We need a distance piece between a hollow aluminium post and the sheet cover in front of it. Take the post's front face as datum. The inside of the cover, 2 mm sheet, stands 56 mm in front of it. An M5 screw runs through a 5.5 mm hole in the cover, along your part's axis and into the post, and clamps all three with about 3 kN. People push plugs into sockets in that cover, so it must not sink or rock at the screw. Leads run past, the nearest of them 10 mm from the axis, so stay within a diameter of 20 mm. It sits indoors and dry, behind the cover. There are four in a machine, which makes 1,200 a year.

This is a plain tube in compression, so the only real choice is its diameter. I take 12 mm aluminium 6061 bar with a 5.5 mm bore, which clears the M5 screw. That leaves 89 mm² of metal, and 3 kN gives 34 MPa, far below yield. The end is also wider than the 8.5 mm screw head, so the sheet is backed all round it and doesn't dish. From the 12 mm surface to the nearest lead there are 4 mm.

The length is 56 mm, and the ends are faced, because they set how square the cover sits. Bar of the finished diameter needs only sawing, facing and drilling. A 0.3 mm chamfer on each outer edge keeps burrs off the leads and off the cover's paint. It sits dry, so it is left bare.

The model, in build123d:

```python
"""Tower spacer."""

import math
from build123d import *

ADD = Mode.ADD
SHEET = 2
BAR_H = 60
REAR_Y = 360
TOWER_COVER_Y = 272


def outline(points, plane=Plane.XY):
    """A sketch through corners (a, b), or (a, b, radius) where they are rounded."""
    corners = []
    for before, corner, after in zip([points[-1], *points], points, [*points[1:], points[0]]):
        p = Vector(*corner[:2])
        a, b = (Vector(*before[:2]) - p).normalized(), (Vector(*after[:2]) - p).normalized()
        radius, half = corner[2] if len(corner) > 2 else 0, math.radians(a.get_angle(b)) / 2
        run = radius / math.tan(half)
        corners.append((p + a * run, p + (a + b).normalized() * radius * (1 / math.sin(half) - 1), p + b * run) if radius else (p, p, p))
    edges = []
    for (start, middle, end), following in zip(corners, [*corners[1:], corners[0]]):
        if start != end:
            edges.append(Edge.make_three_point_arc(start, middle, end))
        if (following[0] - end).length > 1e-5:
            edges.append(Edge.make_line(end, following[0]))
    return facing_up(edges, plane)


def facing_up(edges, plane=Plane.XY):
    face = Face(Wire(edges))
    return plane * (face if face.normal_at().Z > 0 else -face)


def turned(profile, mode=ADD):
    """A profile of (radius, z), revolved about z."""
    add(Solid.revolve(outline(profile, Plane.XZ).face(), 360, Axis.Z), mode=mode)


length = REAR_Y - BAR_H / 2 - TOWER_COVER_Y - SHEET
bore_d = 5.5
d = 12

with BuildPart() as spacer:
    turned([(bore_d / 2, 0), (d / 2 - 0.3, 0), (d / 2, 0.3), (d / 2, length - 0.3), (d / 2 - 0.3, length), (bore_d / 2, length)])

result = spacer.part
```
